Intermediate shaft for a spur gearbox, running in oil at 73 rpm; 100 a year. It takes torque from one gear and drives the next.

Datum: the middle of the driven output gear, Z along the shaft.

- The output gear has 55 teeth of module 3, is 50 mm wide (Z -25 to 25) and hard. The centre distance is 111 mm.
- The driving gear has a 40 mm bore and stands from Z -62 to -27, with a 12 x 8 x 28 key. It goes on warm.
- Ball bearings 6207, bore 35 mm, width 17 mm, have their inner faces at Z ±67. A loose ring fills the space from the driving gear to its bearing.
- A neighbouring gear, 132 mm across, turns 90 mm away from Z 38 to 62.

The torque is 250 N·m rated and 500 N·m at peak, in both directions.

A 111 mm centre distance at module 3 leaves 19 teeth for the pinion. Its root is 49.5 mm across, too small for a separate ring on a strong shaft, so I cut the teeth on the shaft itself.

At peak the tooth force is 500 N·m / 28.5 mm = 17.5 kN. Over 50 x 3 mm and a form factor of 0.31 that is about 380 MPa at the root, so the shaft is 16MnCr5, turned, hobbed and case-hardened, with the fits ground. The teeth run from Z -27 to 27, 2 mm past the gear at each end, so small end play costs no contact.

The pinion's end face at Z -27 is the shoulder for the driving gear. That gear sits on a 40 mm seat, 0.05 mm oversize. The 35 mm left under its keyway sees 59 MPa in shear at peak.

On the other side a 44 mm neck leads to the second bearing and gives it a shoulder. It passes the neighbouring gear with 2 mm to spare.

The model, in CadQuery:

```python
"""Third shaft."""

import math
import cadquery as cq

bearing_fit = 0.012
hub_fit = 0.05
key_fit = 0.03
relief_w, relief_depth, lead_in = 2, 0.3, 1
third_bearing = (35, 72, 17)
third_key = (12, 8, 28, 5, 3.3)
stage_3 = (3, 19, 55)
backlash, pressure_angle = 0.1, 20
span = 67  # from the middle of the output gear to each bearing
pinion_3 = (-27, 27)
gear_2 = (-62, -27)
seat_2 = 40


def shaft_line(start, steps):
    """Outline of a stepped shaft. Steps are (diameter, where it ends, fit); a fit has a relief at its shoulder."""
    line = []
    for k, (d, end, fit) in enumerate(steps):
        r, z0 = (d + (fit or 0)) / 2, steps[k - 1][1] if k else start
        for z, way, other in ((z0, 1, steps[k - 1][0] if k else 0), (end, -1, steps[k + 1][0] if k + 1 < len(steps) else 0)):
            edge = min(lead_in, (d - other) / 4)
            if other < d:
                corner = [(r - edge, z), (r, z + way * edge)]
            elif fit is not None:
                corner = [(d / 2 - relief_depth, z), (d / 2 - relief_depth, z + way * relief_w), (r, z + way * relief_w)]
            else:
                corner = [(r, z)]
            line += corner[::way]
    return [(0, start), *line, (0, steps[-1][1])]


def key_plane(d, key, z):
    return cq.Plane(origin=(d / 2 - key[3], 0, z), xDir=(0, 0, 1), normal=(1, 0, 0))


def key_seat(d, key, z):
    """The seat of a key in a shaft, toward +X."""
    return cq.Workplane(key_plane(d, key, z)).slot2D(key[2], key[0] - key_fit).extrude(key[1])


def tip_d(module, teeth):
    return module * (teeth + 2)


def tooth_gaps(module, teeth, z, length):
    """The gaps of an involute spur gear that has a tooth on +X."""
    pitch, angle = module * teeth / 2, math.radians(pressure_angle)
    base, root, top = pitch * math.cos(angle), pitch - 1.25 * module, pitch + 1.2 * module
    involute = lambda a: math.tan(a) - a
    half = lambda r: (math.pi * module + 2 * backlash) / (4 * pitch) - involute(angle) + involute(math.acos(min(base / r, 1)))
    point = lambda r, side: (r * math.cos(half(r)), side * r * math.sin(half(r)))
    low = max(base, root)
    radii = [low + (top - low) * (k / 5) ** 1.5 for k in range(6)]
    gap = cq.Workplane("XY", origin=(0, 0, z)).moveTo(*point(root, -1))
    if low > root:
        gap = gap.lineTo(*point(low, -1))
    gap = (
        gap.spline([point(r, -1) for r in radii[1:]], includeCurrent=True)
        .lineTo(*point(top, 1))
        .spline([point(r, 1) for r in radii[-2::-1]], includeCurrent=True)
    )
    if low > root:
        gap = gap.lineTo(*point(root, 1))
    gap = gap.close().extrude(length).val()
    return cq.Workplane("XY").polarArray(0, 180 / teeth, 360, teeth).eachpoint(lambda loc: gap.moved(loc))


third_steps = (-span - third_bearing[2], [(third_bearing[0], gear_2[0] + 1, bearing_fit), (seat_2, pinion_3[0], hub_fit),
               (tip_d(*stage_3[:2]), pinion_3[1], None), (44, span, None), (third_bearing[0], span + third_bearing[2], bearing_fit)])
third_keys = [(seat_2, third_key, (sum(gear_2) - 1) / 2)]

shaft = (
    cq.Workplane("XZ")
    .polyline(shaft_line(*third_steps))
    .close()
    .revolve(360, (0, 0, 0), (0, 1, 0))
    .cut(tooth_gaps(*stage_3[:2], pinion_3[0], pinion_3[1] - pinion_3[0]))
)
for seat in third_keys:
    shaft = shaft.cut(key_seat(*seat))

result = shaft
```
